The tool carrier of our waterjet cell runs left and right on two profile rails in front of the gantry beam. Each rail needs a bed on that beam, 40 beds a year.

Datum: middle of the beam's front face, which is 300 mm high and of S235. The rails' middles lie 115 mm above and below it, and their feet 40 mm in front of it. A rail is 23 wide and 1,100 long, with M6 screws every 60 mm, the first 40 mm from its end; they reach 12 mm beyond the foot. The carriages are 48 wide and run 5.5 mm clear of the foot's plane. The ball screw's bed takes up 50 mm to either side of the middle.

Allow 2 kN for carrier and tools, acting 200 mm in front of the rails' feet. Both rails must be straight and parallel, or the carriages bind. The beds stay dry, above the chamber's roof.

Two things matter: a true seat for the rail, and something firm under it, since the carrier's weight acts across the rails.

The pad is a bar of S235, sawn to 1,100 mm and welded to the beam with stock on its face. Only after the gantry is stress-relieved are the seats of both pads milled, in one set-up. Pads finished beforehand would be pulled out of line by the welds.

The pad is 40 mm wide, and its seat lies 40 mm in front of the beam. Below the rail I leave an edge 8.5 mm wide and 4 mm high. The rail is set against it, and the weight rests on this edge and not on the screws' friction. It stays 1.5 mm clear of the carriages.

Eighteen M6 threads, 16 mm deep, take the rail's screws with 4 mm to spare. They resist the tilting load, which pulls the upper rail forward with 2,000 · 200/230 = 1.7 kN.

CAD program (build123d, mm):

```python
"""X rail pad. The origin is the middle of the rail's foot, 40 in front of the beam and 115 above or below its middle; x points down, y forward, z along the rail."""

import math
from build123d import *

CELL_X0 = 2950
CELL_W = 2400
CELL_X = CELL_X0 + CELL_W / 2
TABLE_Y = 480
STATION_R = 350
WAY_U = 680
WAY_Z = 1840
TOOL_US = (-200, 0, 200)
RAIL_FOOT = -9
BLOCK_TOP = 31
SUPPORT_FOOT = -34
GANTRY_Z = 2090
Z_SHOULDER = 2156
RAIL_W = 23
RAIL_PITCH = 60
RAIL_END = 15
DATUM_H = 4
UP, DOWN, LEFT, RIGHT, FRONT, BACK = (0, 0, 1), (0, 0, -1), (-1, 0, 0), (1, 0, 0), (0, -1, 0), (0, 1, 0)
CUT = Mode.SUBTRACT
HERE = Location()
WAYS = {"X": RIGHT, "Y": BACK, "Z": UP}


def facing(point, way, across=None):
    """A place whose z points along way, and whose x along across."""
    return Plane(point, x_dir=across or (BACK if abs(way[0]) > 0.99 else RIGHT), z_dir=way).location


def way_of(place, way=UP):
    return [round(v, 5) + 0.0 for v in (place * Pos(*way)).position - place.position]


def block(x0, x1, y0, y1, z0, z1, mode=Mode.ADD):
    with Locations(((x0 + x1) / 2, (y0 + y1) / 2, (z0 + z1) / 2)):
        Box(abs(x1 - x0), abs(y1 - y0), abs(z1 - z0), mode=mode)


def sketch(axis, corners, level=0):
    """A face square to the axis, from corners (u, v) or (u, v, radius): X has y, z; Y has x, z; Z has x, y."""
    points = [Vector({"X": (level, *c[:2]), "Y": (c[0], level, c[1]), "Z": (*c[:2], level)}[axis]) for c in corners]
    turns = []
    for k, (corner, p) in enumerate(zip(corners, points)):
        if len(corner) < 3 or not corner[2]:
            turns.append((p,))
            continue
        a, b = (points[k - 1] - p).normalized(), (points[(k + 1) % len(points)] - p).normalized()
        half = math.acos(a.dot(b)) / 2
        reach = corner[2] / math.tan(half)
        turns.append((p + a * reach, p + (a + b).normalized() * (corner[2] / math.sin(half) - corner[2]), p + b * reach))
    edges = []
    for before, turn in zip(turns[-1:] + turns, turns):
        if (turn[0] - before[-1]).length > 1e-5:
            edges.append(Edge.make_line(before[-1], turn[0]))
        if len(turn) == 3:
            edges.append(Edge.make_three_point_arc(*turn))
    return Face(Wire(edges))


def prism(axis, corners, start, end, mode=Mode.ADD, at=HERE):
    extrude(at * sketch(axis, corners, start), end - start, dir=way_of(at, WAYS[axis]), mode=mode)


def drill(places, d, depth, start=0):
    """Holes that run down the z of each place, from start to depth under it. A tapped hole has its thread's diameter."""
    bit = Solid.make_cylinder(d / 2, depth - start, Plane((0, 0, -depth)))
    add([place * bit for place in places], mode=CUT)


def tap(places, size, depth, start=0):
    """Blind threads, with the core hole three pitches deeper. size: a metric diameter, or (diameter, pitch)."""
    d, pitch = size if isinstance(size, tuple) else (size, PITCHES[size])
    drill(places, d, depth, start)
    drill(places, core_hole(d, pitch), depth + 3 * pitch, start)


def core_hole(d, pitch):
    return round(d - pitch + 0.01, 1) if d - pitch < 13 else round((d - pitch) * 2) / 2


def rect(w, h, r=0, u=0, v=0):
    return [(u + a * w / 2, v + b * h / 2, r) for a, b in ((-1, -1), (1, -1), (1, 1), (-1, 1))]


PITCHES = {5: 0.8, 6: 1, 8: 1.25, 10: 1.5, 12: 1.75, 16: 2, 20: 2.5}
CELL = Pos(CELL_X, TABLE_Y)  # on the floor under the swivel axis
SLIDE_FRONT, PLATE_T, CARRIER_T = 55, 20, 45  # behind the tools' axes
Z_SCREW_V = STATION_R + SLIDE_FRONT + PLATE_T + BLOCK_TOP
X_SCREW_V = Z_SCREW_V - RAIL_FOOT + CARRIER_T + BLOCK_TOP
PAD_H = 15
RAIL_PAD = 40
AXES = {  # place, thread, housing's middle, rail, rail's middle, the rails beside the screw, blocks, on, moves. The light tool slides need one rail each
    "y": (CELL * facing((0, 1295, WAY_Z + PAD_H - SUPPORT_FOOT), FRONT), 512, 255, 745, 605, (-WAY_U, WAY_U), (480, 730), "ground", "gantry"),
    "x": (CELL * facing((500, X_SCREW_V, GANTRY_Z), LEFT, DOWN), 712, 355, 1100, 500, (-115, 115), (300, 700), "gantry", "carrier"),
    **{f"z{k}": (CELL * facing((u, Z_SCREW_V, Z_SHOULDER), DOWN), 460, 53, 600, 196, (70,), (-59, 101), "carrier", f"slide {k}") for k, u in enumerate(TOOL_US, 1)}}
AXIS_PLACES, THREAD_LS, HOUSING_ZS, RAIL_LS, RAIL_ZS, RAIL_XS, BLOCK_ZS, AXIS_BEDS, AXIS_SLIDES = map(list, zip(*AXES.values()))
RAIL_SEAT = rect(RAIL_PAD, 2 * DATUM_H, 0, (RAIL_W - RAIL_PAD) / 2, DATUM_H)  # it leaves the edge against which the rail is set


def rail_screws(length):
    count = (length - 2 * RAIL_END) // RAIL_PITCH + 1
    return [facing((0, 13, RAIL_PITCH * (k - (count - 1) / 2)), BACK) for k in range(count)]


length = RAIL_LS[1]

with BuildPart() as part:
    block(-RAIL_PAD / 2, RAIL_PAD / 2, -RAIL_PAD, DATUM_H, -length / 2, length / 2)
    prism("Z", RAIL_SEAT, -length / 2, length / 2, CUT)
    tap(rail_screws(length), 6, 29)

result = part.part
```
